In a 12 V server power supply two rows of rectifiers sit on either side of the main transformer. This part joins them electrically across it and helps to cool them. Datum: board top, midway between the rows, x across, y back, in mm.
- Current 52 A rms. The rows conduct by turns, and the bar carries one row's half-sine pulses, at the converter's switching frequency, of the 67 A output. The rectifiers lose about 4 W together.
- Each row has three plated holes of 2.4 mm at x ±21.6, y -3.6, 0 and 3.6. Board 1.6 thick; joints are wave-soldered.
- The transformer is 30 wide and 27 high, and reaches from y -22.3 to 4.7. It is wrapped in three layers of polyimide tape, which insulate its mains side from this part. Behind it a choke 9 high ends at y 15.7.
- The earthed cover is 33.2 above the board. The rear grille stands at y 23.4.
- Air flows forwards from the grille at about 4 m/s.
- 200,000 a year.

Copper carries the current in the least section and conducts the heat too. The bar is 1.2 mm sheet, stamped in a progressive die, bent into a bridge, and tinned so that the wave wets it.

The strip is 10.5 mm wide: 52 / 12.6 = 4.1 A/mm². Its developed length is about 100 mm, or 0.14 mΩ to direct current. The pulses amount to 33 A of direct and 40 A of alternating current. At an assumed 100 kHz the alternating part keeps to a skin of 0.21 mm, at worst on one face only, where it meets 1.2 / 0.21 = 5.7 times the resistance. So the bar adds up to about 1.4 W. Three pins, each 1.8 mm wide, go down from each leg through the board, at 8 A/mm².

The roof's underside is at 28 mm, 1 mm over the transformer, and 4 mm stays free below the cover. Behind the transformer the roof widens the cooling surface with a fin 33 mm wide and 13 long, which meets the fresh air first. Both faces give about 3,000 mm². At an assumed 50 W/m²K, 5.4 W would raise the bar by 36 K.

The bends have an inside radius of one thickness, 1.2 mm, so the copper doesn't crack.

The part in CadQuery (millimetres):

```python
"""Return bar. A copper bridge over the main transformer: it joins the sources of both rectifier rows, and gives their heat to the air."""

import cadquery as cq

BOARD_T = 1.6
LEAD_OUT = 1.2
BAR_T, BAR_SPAN, BAR_L, BAR_H, BAR_FIN, BAR_PIN, BAR_PITCH = 1.2, 43.2, 10.5, 29.2, (33, 13), 1.8, 3.6

r, half, (fin_w, fin_l) = 2 * BAR_T, BAR_L / 2, BAR_FIN  # r: outside radius of the bends
width, pin_l = BAR_SPAN + BAR_T, BOARD_T + LEAD_OUT

pins = (
    cq.Workplane("XY")
    .rarray(1, BAR_PITCH, 1, 3)
    .rect(width, BAR_PIN)
    .extrude(-pin_l)
    .edges("|X and <Z")
    .fillet(0.6)
)

# the space under the bridge, between the legs
inside = (
    cq.Workplane("XY", origin=(0, 0, -pin_l - 1))
    .rect(BAR_SPAN - BAR_T, BAR_L + 2)
    .extrude(BAR_H - BAR_T + pin_l + 1)
    .edges("|Y and >Z")
    .fillet(r - BAR_T)
)

fin = (
    cq.Workplane("XY", origin=(0, 0, BAR_H - BAR_T))
    .box(fin_w, half + fin_l, BAR_T, centered=(True, False, False))
    .edges("|Z and >Y")
    .fillet(2)
)

bar = (
    cq.Workplane("XY")
    .box(width, BAR_L, BAR_H, centered=(True, True, False))
    .edges("|X and <Z")
    .fillet(0.6)
    .edges("|Y and >Z")
    .fillet(r)
    .union(pins)
    .cut(inside)
    .union(fin)
)

# the inner corners at the root of the fin
root = cq.selectors.BoxSelector(
    (-fin_w / 2 - 1, half - 1, BAR_H - BAR_T - 1),
    (fin_w / 2 + 1, half + 1, BAR_H + 1),
)
result = bar.edges("|Z").edges(root).fillet(1)
```
